Lower half of a bench vacuum station's base, holding the mains parts. In mm: x runs right from the middle, y back from the front, z up from the underside.
- The upper half, 315 x 445, rests on it at z 71. Its M4 threads lie inside both sides at y 24 and 421, z 65.
- M6 feet: x ±132.5, y 30 and 415. Load: 39 kg.
- Front opening: 208 wide, from z 17 up. M3 panel screws: x ±7.25 and ±99.25, z 10.
- Snap-in rear sockets, z 35: 27.5 x 32 at x 110; 32.5 x 25 at x -130.
- Floor: supply, four M3 at 105 x 77 round (-20, 190); relay, M4 at (-13.8, 300) and (33.8, 300); M4 earths at (60, 385), (70, 300), (-85, 340), (80, 45).
- Supply heat gets out; fingers stay out.
- 500 a year, no dedicated tools.

With no dedicated tool allowed, I fold the tray from 2 mm DC01 steel: laser cut, bent at one inside radius of 2 mm and powder coated.

The 71 mm walls take the upper half's weight and stiffen the floor. The feet stand 25 mm in from the sides, so the floor bends over a short lever. An even share is 39 x 9.81 / 4 = 96 N a foot.

Each corner has a 4 x 4 mm relief where the bends meet; above it the walls close to 0.2 mm. The lowest front holes start 3.9 mm above the bend, so folding doesn't pull them out of round.

The relay and earths sit on clinched studs, because 2 mm of sheet holds under three turns of M4. The panel screws get clinch nuts. Powder coat insulates, so the four earth studs go in before it, and their threads and a 12 mm circle of floor round each are masked and stay bare.

Nine slots in the floor and nine in the rear wall let air pass the supply. They are 36 mm long but only 4 mm wide, which keeps fingers out.

The model, in build123d:

```python
"""Tray. Here z = 0 is the bench under the 10 mm feet, so the brief's z is 10 less."""

from build123d import *

CUT, FOOTED = Mode.SUBTRACT, (Align.CENTER, Align.MIN)
CLEAR = {3: 3.4, 4: 4.5, 5: 5.5, 6: 6.6, 8: 9}
WIDTH, DEPTH, SHEET, FOOT_H, SEAM, DECK = 315, 445, 2, 10, 81, 152
INSET = 24
SIDE_SCREW_Z = 75
CLINCH_HOLE = 4.2
RACK_W = 106.5
RACK_Z = 80
OPENING = (208, 106)
INLET_CUT = (27.5, 32)
OUTLET_CUT = (32.5, 25)


def facing(origin, z, x=None):
    return Plane(origin, x_dir=x, z_dir=z).location


def corners(dx, dy, place=Pos()):
    return [place * Pos(i * dx / 2, j * dy / 2) for i in (-1, 1) for j in (-1, 1)]


LEFT = (-1, 0, 0)
RIGHT = (1, 0, 0)
FRONT = (0, -1, 0)
REAR = (0, 1, 0)
FLIP = Rot(180, 0, 0)
PANEL, BLANK = (facing((side * RACK_W / 2, 0, RACK_Z), FRONT, RIGHT) for side in (-1, 1))
PANEL_HOLES = corners(92, 120)
MAINS_INLET, PUMP_OUTLET = (facing((x, DEPTH, 45), REAR, LEFT) for x in (110, -130))
EARTH_STUDS = [*[Pos(x, y, FOOT_H) for x, y in ((60, 385), (70, 300), (-85, 340), (80, 45))], Pos(65, 50, DECK - SHEET) * FLIP]  # earths of the inlet, supply, pump and upper half; the last stands in the upper half, so the tray leaves it out
SUPPLY, RELAY = Pos(-20, 190, FOOT_H + SHEET), Pos(10, 300, FOOT_H + SHEET)
SUPPLY_HOLES, RELAY_HOLES = corners(105, 77), [Pos(x, 0) for x in (-23.8, 23.8)]
FEET = corners(WIDTH - 50, DEPTH - 60, Pos(0, DEPTH / 2, FOOT_H))
SIDE_SCREWS = [facing((side * WIDTH / 2, y, SIDE_SCREW_Z), (side, 0, 0), (0, side, 0)) for side in (-1, 1) for y in (INSET, DEPTH - INSET)]


def rod(d, z0, z1, mode=Mode.ADD):
    with Locations((0, 0, (z0 + z1) / 2)):
        Cylinder(d / 2, abs(z1 - z0), mode=mode)


def bore(d, z0, z1):
    rod(d, z0, z1, CUT)


def slab(dx, dy, z0, z1, x=0, y=0, mode=Mode.ADD):
    with Locations((x, y, (z0 + z1) / 2)):
        Box(dx, dy, abs(z1 - z0), mode=mode)


def channel(plane, width, height, length, t):
    """Sheet bent to a U; the inside radius is one thickness."""
    with BuildSketch(plane) as section:
        RectangleRounded(width, 3 * height, 2 * t, align=FOOTED)
        offset(amount=-t, mode=CUT)
        Rectangle(width, height, align=FOOTED, mode=Mode.INTERSECT)
    extrude(section.sketch, length / 2, both=True)


def base_half(floor, way):
    """A folded pan from its floor to the seam, with its share of the rack opening."""
    with BuildPart() as pan:
        for across, wide, long in ((RIGHT, WIDTH, DEPTH), (REAR, DEPTH, WIDTH)):
            plane = Plane((0, DEPTH / 2, floor), across, Vector(across).cross(Vector(0, 0, way)))
            channel(plane, wide, abs(SEAM - floor), long - 4 * SHEET, SHEET)
        for side in (-1, 1):  # the walls close the corners
            slab(WIDTH, SHEET, floor + 2 * way * SHEET, SEAM, y=(DEPTH + side * (DEPTH - SHEET)) / 2)
            slab(SHEET, DEPTH - 2 * SHEET - 0.4, floor + 2 * way * SHEET, SEAM, side * (WIDTH - SHEET) / 2, DEPTH / 2)
        slab(OPENING[0], 2 * SHEET, RACK_Z - OPENING[1] / 2, RACK_Z + OPENING[1] / 2, mode=CUT)
        with Locations(PANEL, BLANK), Locations(PANEL_HOLES):
            bore(CLINCH_HOLE, -SHEET, 0)
    return pan.part


with BuildPart() as tray:
    add(base_half(FOOT_H, 1))
    with Locations(SIDE_SCREWS):
        bore(CLEAR[4], -SHEET, 0)
    with Locations(FEET):
        bore(CLEAR[6], 0, SHEET)
    with Locations(*EARTH_STUDS[:-1], *[RELAY * p for p in RELAY_HOLES]):
        bore(4, -SHEET, SHEET)
    with Locations(SUPPLY), Locations(SUPPLY_HOLES):
        bore(CLEAR[3], -SHEET, 0)
    for place, cut_out in ((MAINS_INLET, INLET_CUT), (PUMP_OUTLET, OUTLET_CUT)):
        with Locations(place):
            slab(*cut_out, -SHEET, 0, mode=CUT)
    with BuildSketch(Plane((-55, 60, FOOT_H + SHEET)), Plane((-55, DEPTH, 45), LEFT, REAR)):  # air slots
        with GridLocations(10, 0, 9, 1):
            SlotOverall(36, 4, rotation=90)
    extrude(amount=-SHEET, mode=CUT)

result = tray.part
```
